Under the foot of a counter-mounted robot arm is a round wiring room, 91 mm across, which holds a 48 V board and must be shut from below. Measured from the foot's underside, a recess 96 mm in diameter and 2.2 mm deep surrounds the room. Four M3 threads start at the recess's floor, on a 100 mm circle with the first at 25°, each in a round pocket of 11.5 mm that opens into the recess. Nothing may stand out below the foot, which is bolted flat to the counter. The closure carries only the push of the wires behind it, and is taken off for service. Yearly need: 1,500.

With no real load, this is a flat sheet part: 5052 aluminium, laser cut, with no bends and no tooling.

The disc is 95 mm in diameter, which leaves 0.5 mm all round in the recess and a 2 mm seat round the 91 mm room. The threads lie outside that disc, so four round ears of 10.5 mm reach into their pockets, again with 0.5 mm of play.

Thickness follows from the screw heads. The recess is 2.2 mm deep, and a 90° countersink of 6.8 mm for an M3 head needs 1.7 mm to come down to the 3.4 mm hole. A 2 mm sheet takes the whole countersink and leaves the plate 0.2 mm inside the foot's underside, so neither sheet nor heads touch the counter. A 1.9 mm sheet would lie 0.3 mm inside, but that is not a stock thickness of aluminium sheet. The countersinks are the only work after cutting.

CAD program (CadQuery, mm):

```python
"""Bottom plate. z = 0 is its outer face, 0.2 mm inside the foot's underside; +z points into the wiring room."""

import math
import cadquery as cq


def polar(radius, *angles):
    return [(radius * math.cos(math.radians(a)), radius * math.sin(math.radians(a))) for a in angles]


def around(diameter, count, first=0):
    return polar(diameter / 2, *(first + 360 * k / count for k in range(count)))


CLEAR = {1.6: 1.8, 2: 2.4, 2.5: 2.9, 3: 3.4, 4: 4.5, 6: 6.6}
BOTTOM = 95
BOTTOM_THICK = 2  # a stock sheet
BOTTOM_SCREWS = around(100, 4, 25)
EAR = 10.5

plate = (
    cq.Workplane("XY")
    .circle(BOTTOM / 2)
    .extrude(BOTTOM_THICK)
    .union(cq.Workplane("XY").pushPoints(BOTTOM_SCREWS).circle(EAR / 2).extrude(BOTTOM_THICK))
)

# countersunk from the outer face, where the workplane's y points along -y
plate = (
    plate.faces("<Z")
    .workplane(origin=(0, 0, 0))
    .pushPoints([(x, -y) for x, y in BOTTOM_SCREWS])
    .cskHole(CLEAR[3], 6.8, 90)
)

result = plate
```
